The cap closes one end of a gripper's air cylinder and takes the customer's M5 fitting. Depths are from the body's end face, along the bore.

- Seat: 17 mm wide to 5.2 deep, then a cone of 20° per side down to the 16 mm bore.
- A 17 mm internal retaining ring in a groove from 1.4 to 2.5 deep holds the cap. Its lugs leave 10 mm free in the middle.
- O-ring 14 x 1. Pressure 7 bar, 141 N outward.
- Tightening the fitting must not turn the cap. An M2 cone-point set screw comes in radially at 4.0 deep.
- The piston stops at 12.0 deep. In assembly it is pushed against the cap to set the gear timing, so the cap should end within 0.5 mm of it, and air must still get out.
- A 2 mm air drilling enters the bore's side at 10.3 deep.
- Nothing may stand out of the end face. 6,000 a year.

Almost every feature is round, so the cap is turned from 6061 bar, then dimpled and slotted, and anodised.

An 8 mm boss rises through the retaining ring, flush with the body's end, and gives the M5 thread its 5.5 mm of depth. A 1.5 mm hole leads the air on.

The flange is 16.8 mm across and loose in the seat, since the 15.95 mm spigot does the centring. Under it the cap has the seat's cone and stops on it. The flange is 2.9 mm thick, enough for a conical dimple 1.8 mm wide that the set screw enters to stop rotation.

The O-ring groove has a 14.4 mm root, which leaves 0.8 mm for the 1 mm cord. Inside, a 10 mm nose ends 11.6 mm deep, 0.4 mm from the piston. Air from the side drilling passes round it, and a slot across its face lets air out when the piston rests there.

CAD program (FreeCAD, mm):

```python
"""Port cap."""

import FreeCAD as App
import Part
from FreeCAD import Vector
from math import radians, tan

PITCH = {2: 0.4, 2.5: 0.45, 3: 0.5, 4: 0.7, 5: 0.8}  # ISO metric coarse
DRILL_POINT = 140
MOUTH = 0.2  # chamfer at tapped and reamed mouths
LEAD = 0.3  # lead-in of spigots and bores


class Tap:
    """A blind tapped hole, with the core hole under it."""
    def __init__(self, d, depth):
        self.d = d
        self.depth = depth
        self.pitch = PITCH[d]
        self.core = d - self.pitch
        self.core_depth = depth + 1.5 * self.pitch + 0.1


TRAVEL = 32  # of each finger
BODY_L = 142
END = BODY_L / 2
BORE_D = 16
BORE_LEAD_ANGLE = 20  # a cone from the whole width of each cap seat leads the seals into the bore
SEAT_D = 17
CAP_IN = 2.5  # from the body's end to the caps' flanges
LOCK_X = -67
DIMPLE = 0.9
RACK_X = -TRAVEL / 2
RACK_L = 68
PISTON_L = 9
FIT = 0.05
PORT_TAP, BOSS_D = Tap(5, 5.5), 8  # M5 x 0.8 air port
ORIFICE_D = 1.5
PORT_FLANGE = 2.9
CAP_SPIGOT = 4.1
CAP_GROOVE_D = 14.4
CAP_GROOVE_W = 1.4
CAP_LAND = 1
FLANGE_D, CAP_EDGE = 16.8, 0.1  # the spigot centres the cap, so its flange has room in the seat
DIMPLE_AT = Vector(0, FLANGE_D / 2, CAP_IN - END - LOCK_X)
TAPER = 2 * tan(radians(BORE_LEAD_ANGLE))  # under its flange a cap has the cone of the lead-in, and stops on it
OPEN_STOP_X = RACK_X + TRAVEL + RACK_L / 2 + PISTON_L
STOP_D, STOP_GAP = 10, 0.4  # noses on port and blind caps, just clear of the closed pistons: racks pushed against them are in time
CAP_L = END - CAP_IN - OPEN_STOP_X - STOP_GAP
STOP_VENT_W, STOP_VENT = 2, 1.5  # leads the air out across a port cap's nose


def point_length(d):
    return d / 2 / tan(radians(DRILL_POINT / 2))


def bored(shape, d, depth, z):
    return shape.cut(Part.makeCylinder(d / 2, depth, Vector(0, 0, z - depth)))


def drilled(shape, d, depth, z):
    shape = bored(shape, d, depth, z)
    point = point_length(d)
    return shape.cut(Part.makeCone(0, d / 2, point, Vector(0, 0, z - depth - point)))


def chamfered(shape, d, z, size=MOUTH):
    return shape.cut(Part.makeCone(d / 2 - size, d / 2 + size, 2 * size, Vector(0, 0, z - 2 * size)))


def tapped(shape, tap, z):
    shape = drilled(shape, tap.core, tap.core_depth, z)
    shape = bored(shape, tap.d, tap.depth, z)
    return chamfered(shape, tap.d, z)


def half_section(*points):
    """The (radius, z) outline of a round piece."""
    corners = [Vector(r, 0, z) for r, z in points]
    return Part.Face(Part.makePolygon(corners + corners[:1]))


def groove(shape, root_d, z, width):
    base = Vector(0, 0, z)
    ring = Part.makeCylinder(SEAT_D, width, base).cut(Part.makeCylinder(root_d / 2, width, base))
    return shape.cut(ring)


def cap_outline(flange, nose_d=STOP_D, length=CAP_L):
    """(radius, z) of every cap, from the face under the retaining ring (z = 0): flange, cone, spigot, and a nose that the air passes round."""
    rim, spigot, nose, end = FLANGE_D / 2, (BORE_D - FIT) / 2, nose_d / 2, -flange - CAP_SPIGOT
    return [(rim - CAP_EDGE, 0), (rim, -CAP_EDGE), (rim, -flange), (spigot, -flange - 2 * (rim - spigot) / TAPER), (spigot, end + LEAD), (spigot - LEAD, end),
            (nose, end), (nose, LEAD - length), (nose - LEAD, -length)]


def cap_groove_z(flange):
    return CAP_LAND - flange - CAP_SPIGOT


boss = BOSS_D / 2
cap = half_section((0, CAP_IN), (boss - MOUTH, CAP_IN), (boss, CAP_IN - MOUTH), (boss, 0),
                   *cap_outline(PORT_FLANGE), (0, -CAP_L)).revolve(Vector(0, 0, 0), Vector(0, 0, 1), 360)
cap = groove(cap, CAP_GROOVE_D, cap_groove_z(PORT_FLANGE), CAP_GROOVE_W)
cap = tapped(cap, PORT_TAP, CAP_IN)
cap = bored(cap, ORIFICE_D, CAP_IN + CAP_L, CAP_IN)
cap = cap.cut(Part.makeBox(BORE_D, STOP_VENT_W, STOP_VENT, Vector(-BORE_D / 2, -STOP_VENT_W / 2, -CAP_L)))
cap = cap.cut(Part.makeCone(0, DIMPLE, DIMPLE, DIMPLE_AT - Vector(0, DIMPLE, 0), Vector(0, 1, 0)))

result = cap.removeSplitter()
Part.show(result)
```
